A classroom robot carries its circuit board on four pillars above a metal deck, and pupils fit them by hand. We need 12,000 pillars a year.

- The board's underside is 25.4 mm above the deck.
- A 4-40 UNC screw (2.845 mm, 0.635 pitch) enters each end on the pillar's axis: 4.85 mm deep from the deck, 4.75 mm from the board.
- The deck's flat ends 3.07 mm from the axis on one side and curves down beyond that.
- The board's two nearest edges are 3.8 and 3.2 mm from the axis.
- Pupils lift the whole robot, 0.465 kg, by its board: 4.6 N, at worst on one pillar.
- Screws are taken out and refitted every school year. Indoor use.

Twelve thousand short, round, threaded pieces are bar work. I turn them from 6.35 mm 6061-T6 aluminium, which cuts clean threads and needs no plating indoors.

Length is 25.4 mm. Both ends are alike, so a pupil can't fit one upside down. Each is drilled 2.25 mm to a depth of 9.5 mm and tapped 7 mm deep. The deeper screw uses 4.85 mm, between seven and eight pitches, and has about 2 mm of thread to spare, so it clamps before it runs out. About 5 mm of solid bar remains between the two drillings.

A 0.3 mm chamfer brings the end face down to a radius of 2.87 mm, inside the deck's 3.07 mm of flat, so the pillar stands square and not on the bend. A small countersink at each mouth starts the screw. A 4.6 N pull is slight for this thread.

CAD program (OpenSCAD, mm):

```openscad
// Standoff.

$fn = 96;

SCREW_D = 2.845;
TAP_DRILL = 2.25;
STANDOFF_D = 6.35;
STANDOFF_L = 25.4;
STANDOFF_THREAD = 7;
STANDOFF_DRILL = 9.5;
TAP_POINT = TAP_DRILL / 2 / tan(59);
TURNED_EDGE = 0.3;

r = STANDOFF_D / 2;
edge = TURNED_EDGE;

end = [
    [0, STANDOFF_DRILL + TAP_POINT],
    [TAP_DRILL / 2, STANDOFF_DRILL],
    [TAP_DRILL / 2, STANDOFF_THREAD],
    [SCREW_D / 2, STANDOFF_THREAD],
    [SCREW_D / 2, 0.2],
    [SCREW_D / 2 + 0.2, 0],
    [r - edge, 0],
    [r, edge]
];
profile = concat(
    end,
    [for (i = [len(end) - 1 : -1 : 0]) [end[i][0], STANDOFF_L - end[i][1]]]
);

module standoff() {
    rotate_extrude()
        polygon(profile);
}

standoff();
```
